Needed: 60,000 small wheels a year, two for each pool-floor robot. One sits at each end and keeps the robot from rocking on its two large wheels.

The wheel turns on a fixed 4 mm stainless pin, 21 mm above the pool floor. When the robot stands level, it should clear the floor by about 1 mm. The fork's arms are 12.8 mm apart at the pin, and the fork's crown passes 21.3 mm above the pin's axis.

In the water the wheel carries only a few newtons, at up to 120 rpm. On the poolside, a robot full of water may land on it with 40 N. It gets no grease and no seal, and must not mark a pool liner. The water is chlorinated or salted, with some sand.

An axis 21 mm high and 1 mm of clearance give a 40 mm wheel, which also passes 1.3 mm under the crown. The loads are low, so plain ABS will do, moulded in one piece and parted round the middle of the tread.

The bore is 4.24 mm at its narrowest, in the middle, and opens slightly to both ends for draft. That leaves room for a wet, ungreased fit. The hub is 11.8 mm long, so it and not the rim meets the arms, with 0.5 mm on each side.

Between hub and rim there is a 2 mm web in the middle plane, stiffened by four ribs on each face. The core is thus drawn equally from both sides. The tread is 11 mm wide, and its edges are rounded to 3.2 mm so that they do not cut into a soft liner.

CAD program (build123d, mm):

```python
"""Guide wheel, built lying flat: z is the pin's axis, and z = 0 is the wheel's middle plane, not the pool floor."""

from math import radians, tan
from build123d import *

DRAFT = 1
RIB_DRAFT = 0.6
GUIDE_R = 20
GUIDE_WIDTH = 11
GUIDE_PIN_D = 4
GUIDE_SPOKES, GUIDE_TURN = 4, 65


def lean(height, angle=DRAFT):
    """What a face of that height loses to its draft."""
    return abs(height) * tan(radians(angle))


def outline(corners, plane=Plane.XZ):
    """A closed sketch through corners; a third number rounds that corner."""
    points = [c[:2] for c in corners]
    if sum(a[0] * b[1] - b[0] * a[1] for a, b in zip(points, points[1:] + points[:1])) < 0:
        points.reverse()
    with BuildSketch(plane) as sketch:
        Polygon(*points, align=None)
        for corner in corners:
            if len(corner) == 3:
                fillet(sketch.vertices().sort_by_distance(corner[:2])[0], corner[2])
    return sketch.sketch


def turned(corners, span=360):
    """A section (radius, height) revolved about z; a part of a turn lies evenly about +x."""
    with BuildPart() as solid:
        revolve(outline(corners, Plane.XZ.rotated((0, 0, -span / 2 if span < 360 else 0))), Axis.Z, span)
    return solid.part


def rib(x0, x1, y0, y1, root, tip, angle=RIB_DRAFT):
    """A drafted block along z, with those sizes at its tip."""
    with BuildPart() as solid:
        for height, more in ((root, lean(tip - root, angle)), (tip, 0)):
            with BuildSketch(Plane.XY.offset(height)):
                with Locations(((x0 + x1) / 2, (y0 + y1) / 2)):
                    Rectangle(abs(x1 - x0) + 2 * more, abs(y1 - y0) + 2 * more)
        loft(ruled=True)
    return solid.part


def around(angles, *shapes):
    return [Rot(Z=angle) * shape for angle in angles for shape in shapes]


def even(count, first=0):
    return [first + 360 * k / count for k in range(count)]


half, rim, bore = GUIDE_WIDTH / 2, GUIDE_R - 4.3, GUIDE_PIN_D / 2 + 0.12
side = [(bore + 0.06, half + 0.4), (4.2, half + 0.4), (4.3, 1), (rim - 0.1, 1), (rim, half, 0.8), (GUIDE_R - 0.1, half, 3.2)]
with BuildPart() as wheel:
    add(turned(side + [(GUIDE_R, 0)] + [(c[0], -c[1], *c[2:]) for c in reversed(side)] + [(bore, 0)]))
    add(around(even(GUIDE_SPOKES, GUIDE_TURN), *[rib(3.5, rim + 1, -0.65, 0.65, 0, way * (half - 1)) for way in (-1, 1)]))

result = wheel.part
```
